On a belly-landing drone the pusher propeller must tip aside when a blade touches the ground, then return to its place. This part carries it on the motor's shaft.

- Datum: the motor's rear face. The shaft is 4 mm across and stands out 12 mm. It has two opposite flats, 1.6 mm from its axis, centred 3.5 mm from the face.
- Propeller hub: 20 mm across, 12 mm long, with a double-D bore of 8 mm across the round and 7 mm across the flats.
- Two rubber bands, 1.5 mm thick when stretched, pass over the hub, one on each side of the shaft, and press it forward with about 35 N in all.
- Peak torque 0.19 N m, at up to 12,500 rpm. Thrust pushes the hub toward the motor.
- Rain, grit and repeated knocks.
- 800 a year; it must come off for motor changes.

Thrust already presses the hub forward, so the seat needs a broad face, a drive and somewhere to hook the bands. The face is 23.4 mm across inside its chamfer, wider than the hub, and steadies the propeller until a real knock tips it.

A pilot with two flats, 7.8 by 6.8 mm, turns the hub. The flats are 3.8 mm wide, so 0.19 N m becomes a couple of about 50 N at their edges. Only the first 2 mm are full size; the other 4 mm taper to 5 mm, which lets the hub tip off and leads it back.

The bands pass through four notches, 2.8 mm wide, into a 2.2 mm groove. Two opposed M3 set screws bear on the shaft's flats.

Nearly everything is round about one axis and must run true at 12,500 rpm, so it is turned from 6061-T6 bar. Notches and flats are milled, and anodising resists rain and grit.

CAD program (build123d, mm):

```python
"""Propeller seat. The pilot's flats turn the propeller. Two rubber bands pass round its hub, and through the notches into the groove."""

from build123d import *

SHAFT_D = 4
SEAT_D, SEAT_LENGTH, SEAT_COLLAR, SEAT_GROOVE, SEAT_NECK_D, SEAT_CHAMFER = 25, 12, 7, 2.2, 10, 0.8
HUB_BORE, HUB_FLATS = 8, 7  # the propeller's double-D bore
PILOT_D, PILOT_FLATS = HUB_BORE - 0.2, HUB_FLATS - 0.2
PILOT_LENGTH, PILOT_LAND, PILOT_TIP_D = 6, 2, 5  # its cone leads a propeller that has tipped aside back onto the seat
SET_SCREW_Z, BAND_X, BAND_Y, BAND_D, NOTCH_D = 3.5, 6, 9.3, 1.5, 2.8  # bands and their notches

r, c, back = SEAT_D / 2, SEAT_CHAMFER, SEAT_COLLAR + SEAT_GROOVE
top = SEAT_LENGTH + PILOT_LENGTH
with BuildPart() as seat:
    with BuildSketch(Plane.XZ):
        Polygon((SHAFT_D / 2, 0), (r - c, 0), (r, c), (r, SEAT_COLLAR), (SEAT_NECK_D / 2, SEAT_COLLAR), (SEAT_NECK_D / 2, back), (r, back), (r, SEAT_LENGTH - c), (r - c, SEAT_LENGTH),
                (PILOT_D / 2, SEAT_LENGTH), (PILOT_D / 2, SEAT_LENGTH + PILOT_LAND), (PILOT_TIP_D / 2, top), (SHAFT_D / 2, top), align=None)
    revolve(axis=Axis.Z)
    with Locations(Pos(0, 0, SET_SCREW_Z) * Rot(90, 0, 0)):
        Cylinder(1.5, SEAT_D + 1, mode=Mode.SUBTRACT)  # M3 from both sides
    with BuildSketch(Plane.XY.offset(back - 1)):
        with GridLocations(2 * BAND_X, 2 * (BAND_Y - BAND_D / 2 + 4), 2, 2):
            SlotOverall(8, NOTCH_D, rotation=90)
    extrude(amount=SEAT_LENGTH, mode=Mode.SUBTRACT)
    with BuildSketch(Plane.XY.offset(SEAT_LENGTH)):
        with GridLocations(0, PILOT_FLATS + 2, 1, 2):
            Rectangle(PILOT_D, 2)
    extrude(amount=PILOT_LENGTH, mode=Mode.SUBTRACT)

result = seat.part
```
